- A skirt round the foot of a 37 kg bench instrument. It hides the feet, stiffens the floor plate and lets two people lift the machine, with about 182 N on each side.
- Datum: cabinet centre, z from the bench.
- Floor plate to be joined inside it: edges at x ±234 and y −276.5, front corner radius 21.5, rear face y 278, z 23 to 25. Its rear edge is turned down to z 9 and closes the skirt behind.
- The front cover slips over it: inner faces x ±236 and y −278.5, corner radius 23.5, lower edge z 25. One M4 screw each side, at y −228, z 35, needs a thread here.
- Side walls stand on the floor plate behind y −211, so nothing may rise above z 25 there.
- Fingers need at least 15 mm above the bench over 300 mm of each side.
- Wiped with ethanol. 300 a year.

One strip can do all of this: a U of 2 mm DC01, cut by laser, rolled round two corners of 23.5 mm outer radius, stitch-welded to the floor plate and coated black. It fills the 2 mm between floor plate and front cover, so it locates both.

The lower edge runs at z 9. Along each side it rises to z 18 from y −172 to 162. That gives two hands 334 mm, with 6 mm sloping ends and rounded corners. Each hand takes about 91 N on 2 mm of laser-cut steel, which can cut fingers if left square. So the whole lower edge is rounded to 0.5 mm, inside and out, before coating.

The strip stops at z 25 under the side walls. In front of y −219 it rises to z 43, behind the cover. This upstand backs the cover's lower edge and gives room for an M4 press nut at z 35, in a 5.4 mm hole 8 mm below the top edge. The cover then comes off with two screws.

The model, in FreeCAD:

```python
"""Plinth."""

import FreeCAD as App
import Part
from FreeCAD import Vector

SIDE, BACK, CORNER_R = 237.5, 280, 25
PLINTH_Z = 9
BASE_Z = 25
SKIN, PLATE = 1.5, 2
GRIP_Y, GRIP_Z = (-172, 162), 18
EDGE_R = 0.5  # spares the fingers that lift
COVER_SCREW = (-228, 35)
CLINCH = {4: (5.4, 7.9, 2), 6: (8.7, 11, 4)}


def outline(points):
    """A solid as wide as the cabinet, from a polygon in y and z; a third number rounds that corner."""
    corners = [Vector(-SIDE, p[0], p[1]) for p in points]
    solid = Part.Face(Part.makePolygon(corners + corners[:1])).extrude(Vector(2 * SIDE, 0, 0))
    for y, z, r in sorted({p for p in points if len(p) == 3}):
        middle = Vector(0, y, z)
        solid = solid.makeFillet(r, [e for e in solid.Edges if e.CenterOfMass.distanceToPoint(middle) < 0.01])
    return solid


def block(half, front, back, height, r):
    """A block with its two upright front edges rounded."""
    box = Part.makeBox(2 * half, back - front, height, Vector(-half, front, 0))
    edges = [e for e in box.Edges
             if abs(e.CenterOfMass.y - front) < 0.01 and abs(e.CenterOfMass.z - height / 2) < 0.01]
    return box.makeFillet(r, edges)


half, front, (y, z) = SIDE - SKIN, SKIN - BACK, COVER_SCREW
bend = CORNER_R - SKIN
part = block(half, front, BACK - PLATE, z + 8, bend).cut(
    block(half - PLATE, front + PLATE, BACK, z + 8, bend - PLATE))
part = part.common(outline([
    (-BACK, PLINTH_Z), (GRIP_Y[0], PLINTH_Z, 3), (GRIP_Y[0] + 6, GRIP_Z, 3), (GRIP_Y[1] - 6, GRIP_Z, 3), (GRIP_Y[1], PLINTH_Z, 3), (BACK, PLINTH_Z),
    (BACK, BASE_Z), (y + 9, BASE_Z), (y + 9, z + 8, 3), (-BACK, z + 8)]))
part = part.cut(Part.makeCylinder(CLINCH[4][0] / 2, 2 * SIDE, Vector(-SIDE, y, z), Vector(1, 0, 0)))
grips = [e for e in part.Edges
         if abs(e.CenterOfMass.y - sum(GRIP_Y) / 2) < 0.01 and abs(e.CenterOfMass.z - GRIP_Z) < 0.01]
part = part.makeFillet(EDGE_R, grips)  # runs on along the whole lower edge

result = part.removeSplitter()
Part.show(result)
```
